- Joins a fibre-optic cable's strength yarn to a plug's plastic housing and backs the ferrule's spring. Datum: this part's front face; mm.
- Housing socket: bore 4.9, closed round to 1.6, then two springy legs at ±x, ending at 10.4. Each has a window 4.1 wide, 6.8 to 8.0. The legs' bore is 5.04 to 5.06 from 8.0 to 9.2. From there to the legs' ends a keyway in line with the windows, 4.1 to 4.3 wide, ramps out to 6.2 across. This part is pushed in from behind and must not turn.
- Spring: 3.9 outside, its rear end at 6.5, up to 13.8 N.
- Hub: a 4.5 flange stops on the front face.
- Cable: 3.0 jacket passes right through during assembly; later the 0.9 buffer needs room to bow.
- Crimp: a sleeve from 11.4 back, 4.3 inside once crimped, over a 0.1 layer of yarn. Its bore narrows from 15.8. The die presses a ring at 13.4, 1.1 long.
- Cable pull 90 N, also sideways.
- 1,000,000 pieces a year.

With a 3.0 mm jacket passing through and a crimp closing outside, the tail's wall can only be 0.5 mm, and a plastic would creep there. I turn it from C360 brass and nickel-plate it.

The tail is 4.1 mm across and knurled. A neck 0.15 mm deep at 13.4 mm lets the die drive yarn and sleeve into it, so the joint doesn't rely on friction alone. The neck's section is 3.8 mm outside and 3.1 mm inside: 90 N gives 24 MPa.

A 6.0 mm barb drops into the windows. Its rear face is square, so the pull doesn't wedge the legs open, and two flats milled to 3.9 mm stop it turning. The 4.8 mm barrel in front and the 5.0 mm collar behind take side loads on both sides of the barb. The spring sits in a 4.1 mm pocket, 6.5 mm deep, which leaves a 0.35 mm wall.

The model, in FreeCAD:

```python
"""Rear body."""

import FreeCAD as App
import Part
from FreeCAD import Vector

RETREAT = 2.0
SPRING_L = 8.5
BODY_L = 15.4
BODY_CHAMFER = 0.1
BARREL_D, BARREL_L = 4.8, 7.0
POCKET_D, POCKET_L = 4.1, SPRING_L - RETREAT
BARB_D, BARB_END, BARB_FLATS = 6.0, 8.0, 3.9
COLLAR_D, COLLAR_END = 5.0, 9.2
TAIL_D = 4.1  # its last 4.0 are knurled, but drawn smooth
PASSAGE_D = 3.1  # passes over the jacket
NECK_Z, NECK_L, NECK_DEPTH = 13.4, 1.1, 0.15  # in the knurl; the crimp drives yarn and sleeve into it


def turned(*outline):
    """A solid of revolution about z, from (diameter, z) corners."""
    points = [Vector(d / 2, 0, z) for d, z in outline]
    face = Part.Face(Part.makePolygon(points + points[:1]))
    return face.revolve(Vector(0, 0, 0), Vector(0, 0, 1), 360)


edge = 2 * BODY_CHAMFER
neck_d = TAIL_D - 2 * NECK_DEPTH
body = turned((0, 0), (BARREL_D, 0), (BARREL_D, BARREL_L), (BARB_D - edge, BARREL_L), (BARB_D, BARREL_L + BODY_CHAMFER), (BARB_D, BARB_END),
              (COLLAR_D, BARB_END), (COLLAR_D, COLLAR_END), (TAIL_D, COLLAR_END),
              (TAIL_D, NECK_Z - NECK_L / 2), (neck_d, NECK_Z - NECK_L / 2),
              (neck_d, NECK_Z + NECK_L / 2), (TAIL_D, NECK_Z + NECK_L / 2),
              (TAIL_D, BODY_L - BODY_CHAMFER), (TAIL_D - edge, BODY_L), (0, BODY_L))
body = body.cut(Part.makeCylinder(POCKET_D / 2, POCKET_L))  # the spring's seat

# the cable's passage, in which the buffer can bow
body = body.cut(Part.makeCylinder(PASSAGE_D / 2, BODY_L))
body = body.cut(Part.makeCone(PASSAGE_D / 2, PASSAGE_D / 2 + BODY_CHAMFER, BODY_CHAMFER,
                              Vector(0, 0, BODY_L - BODY_CHAMFER)))

# flats against turning
for y in (BARB_FLATS / 2, -BARB_FLATS / 2 - BARB_D):
    body = body.cut(Part.makeBox(BARB_D, BARB_D, BARB_END - BARREL_L, Vector(-BARB_D / 2, y, BARREL_L)))

result = body.removeSplitter()
Part.show(result)
```
